This is the stator of a dry-running vane pump: graphite vanes slide on its inside and a fan blows along it. Datum: the flange face (z = 0) and the bore's axis; y is up.

- Iron rotor 98.88 mm across, 62.82 mm long, axis 5.5 mm above the bore's. Gaps: 0.06 mm at top and flange, 0.12 mm at the end plate.
- Flange: M6 holes at (0, ±66), and two 8 × 20 mm dowels on radius 66 at 105° and 285°. The top gap is set by shifting this part before dowelling.
- End plate: six M6 screws on radius 66 at 0, 60, 120, 180, 246 and 300°; 13 mm air passages at (±45, 49).
- Two G1/2 ports facing up at x = ±45, z = 38, ring seats at y = 72.5.
- Room: 97 mm each side; floor 78 mm below, rising at 17° beyond x = ±47.
- 0.85 bar vacuum; about 400 W of heat.
- 4,000 a year.

Rotor and gaps fix the chamber: 5.5 + 49.44 + 0.06 gives a 55 mm radius, and the length is 63 mm. Cast iron expands with the iron rotor and gives the graphite a hard honed track. Sand casting forms the fins in one piece with the barrel.

Eleven fins a side, 5.5 mm thick at mid-length, reach 93 mm from the axis. Their 7 mm channels run along the air flow, which is also the way the pattern draws, with 1.2° of draft from the middle to both ends. The channels stop short of the barrel and the screw bosses, leaving at least 8 mm of wall round the bore.

A solid block on top holds both ports. The passages run 25 mm in from the end-plate face to meet them, 5 mm clear of the bore. The two M6 screws to the flange pass through 6.8 mm holes, which gives 0.4 mm of shift each way for setting the top gap. The dowel holes are reamed afterwards, through 9 mm clearance bores.

The part in build123d (millimetres):

```python
"""Cylinder."""

from math import cos, radians, sin, sqrt
from build123d import *

ON = (Align.CENTER, Align.CENTER, Align.MIN)
CUT = Mode.SUBTRACT
SIDES = (-1, 1)
M6 = (6, 1, 5)
G12 = (20.955, 1.814, 19)
RING_SEAT = 26.25
RING_SUNK = 1
AXIS_Z = 113
PORT_X = 32
PORT_Y = 45
PORT_Z = 180
BORE, LENGTH, ECCENTRIC = 110, 63, 5.5
FLANGE_X = 70
BARREL_R, BLOCK_HALF, BLOCK_FOOT, CAST_DRAFT = 64, 62, 40, 1.2
FIN_HALF, FIN_T, FIN_GAP, FIN_FOOT, FINS = 93, 5.5, 7, -61, 11
BOLT_R, BOLT_BOSS, HEAD_SEAT = 66, 18, 7
BOLT_ANGLES = (0, 60, 120, 180, 246, 300)
SETTING_HOLE = 6.8  # the cylinder is tapped across on its two screws to set the top gap
DOWEL_D = 8
DOWEL_AT = 105
DOWEL_DEPTH = 13
DOWEL_WAY = 9
PASSAGE_D, PASSAGE_UP, PORT_SEAT, PORT_SPOT, PORT_DEPTH, PORT_DRILL = 13, 49, 31, 2, 15, 24
BORE_Z = AXIS_Z - ECCENTRIC
PORT_UP, PORT_ALONG = PORT_Z - BORE_Z, FLANGE_X - PORT_X


def polar(r, angle):
    return r * cos(radians(angle)), r * sin(radians(angle))


PLATE_BOLTS = [polar(BOLT_R, a) for a in BOLT_ANGLES]
DOWELS = [polar(s * BOLT_R, DOWEL_AT) for s in SIDES]
CYLINDER_SCREWS = [(0, s * BOLT_R) for s in SIDES]
PASSAGES = [(s * PORT_Y, PASSAGE_UP) for s in SIDES]
TAP_DEPTH = {"motor": 13.5, "cylinder": 16, "plate": 11, "lug": 14, "post": 11.5}


def facing(z, up=1):
    """A face at height z that looks up or down, with x and y as in the piece."""
    return lambda points: [Plane((x, y, z), z_dir=(0, 0, up)) for x, y in points]


def turned(*profile):
    """A solid of revolution about z, from (radius, z) corners."""
    with BuildPart() as solid:
        with BuildSketch(Plane.XZ):
            Polygon(*profile, align=None)
        revolve(axis=Axis.Z)
    return solid.part


def drilled(d, depth):
    """The room of a blind hole below z = 0, with the drill's point."""
    return turned((0, 0), (0, -depth - 0.3 * d), (d / 2, -depth), (d / 2, 0))


def tapped(thread, depth, drill_depth=None):
    """The room of a blind tapped hole below z = 0, as a rule drilled three pitches deeper."""
    d, pitch, drill = thread
    return drilled(drill, drill_depth or depth + 3 * pitch) + turned((0, 0), (0, -depth), (d / 2, -depth), (d / 2, 0))


def channel_end(y):
    """Where the air channel between two fins ends, clear of barrel, screw bosses and ports."""
    rounds = [(0, 0, BARREL_R), *[(abs(cx), cy, BOLT_BOSS / 2) for cx, cy in PLATE_BOLTS]]
    ends = [cx + sqrt((r + FIN_GAP / 2) ** 2 - (y - cy) ** 2) for cx, cy, r in rounds if abs(y - cy) < r + FIN_GAP / 2]
    return BLOCK_HALF + FIN_GAP / 2 if y > BLOCK_FOOT else max(ends)


def cylinder_casting(stock=0):
    middle, pitch = Plane.XY.offset(LENGTH / 2), FIN_T + FIN_GAP
    with BuildPart() as casting:
        with BuildSketch(middle) as outline:
            Circle(BOLT_R + BOLT_BOSS / 2)
            Rectangle(2 * BLOCK_HALF + 4, PORT_UP + RING_SUNK + PORT_SPOT, align=ON[1:])
            with Locations((0, FIN_FOOT)):
                Rectangle(2 * FIN_HALF, FINS * pitch - FIN_GAP, align=ON[1:])
            for y in (FIN_FOOT + k * pitch - FIN_GAP / 2 for k in range(1, FINS)):
                for s in SIDES:
                    SlotCenterPoint((s * FIN_HALF, y), (s * channel_end(y), y), FIN_GAP, mode=CUT)
            fillet(outline.vertices().filter_by(lambda v: abs(v.X) > FIN_HALF - 1 or not FIN_FOOT + 1 < v.Y < BOLT_R), 2.5)
        extrude(amount=LENGTH / 2 + stock, taper=CAST_DRAFT)
        mirror(about=middle)
    return casting.part


with BuildPart() as cylinder:
    add(cylinder_casting())
    Cylinder(BORE / 2, LENGTH, align=ON, mode=CUT)
    with Locations(*facing(LENGTH)(PLATE_BOLTS)):
        add(tapped(M6, TAP_DEPTH["plate"]), mode=CUT)
    with Locations(*facing(LENGTH)(CYLINDER_SCREWS)):
        CounterBoreHole(SETTING_HOLE / 2, 5.5, HEAD_SEAT)
    with Locations(*facing(LENGTH)(DOWELS)):
        CounterBoreHole(DOWEL_D / 2, DOWEL_WAY / 2, LENGTH - DOWEL_DEPTH)
    with Locations(*facing(LENGTH)(PASSAGES)):
        add(drilled(PASSAGE_D, LENGTH - PORT_ALONG), mode=CUT)
    with Locations(*[Plane((s * PORT_Y, PORT_UP, PORT_ALONG), z_dir=(0, 1, 0)) for s in SIDES]):  # ISO 228 G1/2 ports
        add(turned((0, 0), (RING_SEAT / 2, 0), (RING_SEAT / 2, RING_SUNK), (PORT_SEAT / 2, RING_SUNK), (PORT_SEAT / 2, 5), (0, 5)), mode=CUT)
        add(tapped(G12, PORT_DEPTH, PORT_DRILL), mode=CUT)

result = cylinder.part
```
